- Covers a motor's three leads where they run along the top of a drone's arm, under the propeller.
- Datum: the arm's centre line on its flat top face; x is measured outward from the aircraft's middle.
- The flat is 15 mm wide.
- Leads: 2.3 mm thick, side by side at 2.4 mm pitch, their centres 1.65 mm above the face.
- They rise toward a plug inboard of x = 72, and enter a sleeve at x = 173. The cover must stay between these.
- It meets twigs, grit and knocks in bad landings, and has to come off when a motor is changed.
- 4,000 a year.

The same section is wanted along the whole run, so I extrude a channel in polycarbonate and saw it to 88 mm. That is about 350 m a year. Polycarbonate takes knocks without splintering.

Three leads are 2 × 2.4 + 2.3 = 7.1 mm wide and reach 2.8 mm above the arm. The channel is 8.2 mm wide and 3.4 mm high inside, so they lie loose and are not pinched. With 1 mm walls it measures 10.2 × 4.4 mm outside and stays well within the flat.

The shoulders are bevelled 2 mm, so a twig slides off. The inside is bevelled too, which keeps the wall even and still clears the outer leads by 0.3 mm. The underside is open, so the guard drops over leads already in place. The price is a narrow foot, only 1 mm on each side, for the tape that holds it.

CAD program (build123d, mm):

```python
"""Lead guard. x = 0 is its inboard end, which sits 75 mm from the aircraft's middle; z = 0 is the arm's top face."""

from build123d import *

GUARD_L = 88
GUARD_W = 10.2
GUARD_H = 4.4
GUARD_WALL = 1
GUARD_BEVEL = 2


def flipped(corners, x=-1, y=1):
    return [(x * c[0], y * c[1], *c[2:]) for c in corners]


def both_sides(half):
    """A whole outline from its half on +x."""
    return half + flipped([c for c in reversed(half) if c[0]])


def outline(corners, radius=0):
    """A polygon with round corners; a corner's third number is its own radius."""
    corners = [c for k, c in enumerate(corners) if c[:2] != corners[k - 1][:2]]
    if sum(a[0] * b[1] - a[1] * b[0] for a, b in zip(corners, corners[1:] + corners[:1])) < 0:
        corners = corners[::-1]
    with BuildSketch() as shape:
        Polygon(*[c[:2] for c in corners], align=None)
        for x, y, *own in corners:
            if size := own[0] if own else radius:
                fillet(shape.vertices().sort_by_distance((x, y, 0))[0], size)
    return shape.sketch


def guard_section():
    """Corners across and up: a channel with bevelled shoulders that is open to the arm."""
    outer, inner, bevel = GUARD_W / 2, GUARD_W / 2 - GUARD_WALL, GUARD_BEVEL - 0.6 * GUARD_WALL
    roof = GUARD_H - GUARD_WALL
    outside = [(outer, 0), (outer, GUARD_H - GUARD_BEVEL), (outer - GUARD_BEVEL, GUARD_H)]
    inside = [(inner, 0), (inner, roof - bevel), (inner - bevel, roof)]
    return both_sides(outside) + both_sides(inside)[::-1]


with BuildPart() as guard:
    extrude(Plane.YZ * outline(guard_section()), GUARD_L)

result = guard.part
```
